One part should hold both eyes, the eyelids' shaft and the blink lever of a pet robot in line, so that they can be built and tried outside the head.

Datum: midway between the eyes on the lid axis; x across, f forward, z up; mm.
- Posts behind: faces at f −9.6, x ±24.5, z −14; spigots 4 across, 1 high; 2 mm screws from the front. Two struts, 2.6 across, bear on the same plane at x ±22, z 2, against a press on the eyes.
- Eyes: flat backs at f 2.5, x ±16.5, each with a hole 3.06 across and 3 deep.
- Lid shaft: 2 across, 40 long, with a knurled seat 2.2 across and 2 long under its head; it enters from +x.
- Lids: hubs fill x ±8.7; shells sweep at radius 8.4 to 9.3 round each eye, 2.6 or more from the axis, and reach back to f −6.1 at most.
- Lever: hub 8 wide on a 13 long pin of the same kind, at f −17.5, z −19.5; load 2 N.
- A 1 mm pushrod passes below the lid axis. A spring's leg presses up at z 1.6, f −9.
- 20,000 a year.

If eyes, shaft and lever sat on separate parts, their errors would add up in the blink. Here one ABS moulding sets them all. It is a 2 mm plate behind the eyes, with two arms forward and two lugs back.

Each arm is 4.2 mm high, low enough to pass inside the edge of the swinging lid. It carries the shaft and, in front, a 3 mm peg for the eye. The arms start at x 8.9, which with their draft leaves the lids about 0.25 mm of play at each side. They are cored from behind so that they don't sink.

The shaft's hole is 2.17 mm in the +x arm and 2.1 mm in the other. The plain shank slides through both, and only the knurled length bites, in the first. The lever's pin is held the same way in the lugs, which their draft leaves nearly 0.2 mm clear of the hub at each end. Slides from both sides form these holes.

A window 11 mm wide lets the pushrod through. Its top edge lies at z 1.6, where the spring's leg bears, so the spring needs no hook.

CAD program (CadQuery, mm):

```python
"""Eye carrier, where it sits in the robot: the brief's datum lies at (0, -66, 58), and forward is -y."""

import cadquery as cq

EYE_X, EYE_Y, EYE_Z = 16.5, -66, 58
WALL = 2
DRAFT = 0.7
CLEAR_D = 2.3
LEAD_IN = 0.3
END_PLAY = 0.4
SPIGOT_D = 4
EYE_BACK = 2.5
EYE_PEG_D = 3
EYE_PEG_L = 2.5
LID_HUB_X = 8.7
CARRIER_Y = -58.4
CARRIER, CARRIER_WINDOW = [(8, 34), (28, 40), (28, 62)], (11, 46)
CARRIER_SCREWS = [(-24.5, 44), (24.5, 44)]
SHAFT_D = 2
SHAFT_L = 40
LEVER_PIN_L = 13
SEAT_D = 2.2
SEAT_BITE = 0.03
LEVER_Y = -48.5
LEVER_Z = 38.5
LEVER_HUB = 8
SPRING_R = 1.45
SPRING_WIRE = 0.3


def both(half):
    """A symmetric outline from its points on +x."""
    return half + [(-x, y) for x, y in half[::-1]]


def across(y):
    """The sketch plane at y: x across, z up; it looks forward."""
    return cq.Workplane("XZ", origin=(0, y, 0))


def carrier_hole(side, y, z, mouth):
    """The lid shaft and the lever's pin slide in from the left, through a lead-in, until their knurled seats bite there."""
    if side < 0:
        return cq.Workplane("YZ", origin=(-2, y, z)).circle((SHAFT_D + 0.1) / 2).extrude(-60)
    r = (SEAT_D - SEAT_BITE) / 2
    return (
        cq.Workplane("XY", origin=(0, y, z))
        .polyline([
            (2, 0),
            (2, r),
            (mouth - LEAD_IN, r),
            (mouth, r + LEAD_IN),
            (mouth + 40, r + LEAD_IN),
            (mouth + 40, 0),
        ])
        .close()
        .revolve(360, (0, 0), (1, 0))
    )


def carrier_pocket(side):
    """Cores out the arm that carries an eye."""
    x0, x1 = LID_HUB_X + 1.6, SHAFT_L / 2 - 1.4
    return (
        across(CARRIER_Y + WALL)
        .center(side * (x0 + x1) / 2, EYE_Z)
        .rect(x1 - x0, 1.8)
        .extrude(6.5, taper=DRAFT)
    )


# the pushrod passes through the window, and the spring's leg bears on its top
window_top = EYE_Z + SPRING_R + SPRING_WIRE / 2
carrier = (
    across(CARRIER_Y + WALL)
    .polyline(both(CARRIER))
    .close()
    .moveTo(0, (CARRIER_WINDOW[1] + window_top) / 2)
    .rect(CARRIER_WINDOW[0], window_top - CARRIER_WINDOW[1])
    .extrude(WALL)
    .edges("|Y")
    .fillet(1)
)

# the rear face, with z along its first axis and x along its second
rear = cq.Workplane("ZX", origin=(0, CARRIER_Y + WALL, 0))
carrier = (
    carrier.copyWorkplane(rear)
    .pushPoints([(z, x) for x, z in CARRIER_SCREWS])
    .cboreHole(CLEAR_D, SPIGOT_D + 0.1, 1.1)
)

for side in (-1, 1):
    x0, x1 = sorted((side * (LID_HUB_X + END_PLAY / 2), side * SHAFT_L / 2))
    arm = (
        across(CARRIER_Y)
        .center((x0 + x1) / 2, EYE_Z)
        .rect(x1 - x0, 4.2)
        .extrude(CARRIER_Y - EYE_Y, taper=DRAFT)
    )
    sleeve = cq.Workplane("YZ", origin=(x0 + 0.1, EYE_Y, EYE_Z)).circle(SHAFT_D).extrude(x1 - x0 - 0.2)
    eye_back = across(EYE_Y).center(side * EYE_X, EYE_Z).circle(SHAFT_D - 0.05).extrude(EYE_BACK)
    eye_peg = across(EYE_Y - EYE_BACK).center(side * EYE_X, EYE_Z).circle(EYE_PEG_D / 2).extrude(EYE_PEG_L)
    carrier = carrier.union(arm).union(sleeve).union(eye_back).union(eye_peg).cut(carrier_pocket(side))

    x0, x1 = sorted((side * (LEVER_HUB / 2 + 0.1), side * (LEVER_PIN_L / 2 + 0.1)))
    lug = (
        cq.Workplane("ZX", origin=(0, CARRIER_Y + WALL, 0))
        .center(LEVER_Z, (x0 + x1) / 2)
        .rect(6, x1 - x0)
        .extrude(LEVER_Y + 2.8 - CARRIER_Y - WALL, taper=DRAFT)
    )
    carrier = (
        carrier.union(lug)
        .cut(carrier_hole(side, EYE_Y, EYE_Z, SHAFT_L / 2))
        .cut(carrier_hole(side, LEVER_Y, LEVER_Z, LEVER_PIN_L / 2))
    )

result = carrier
```
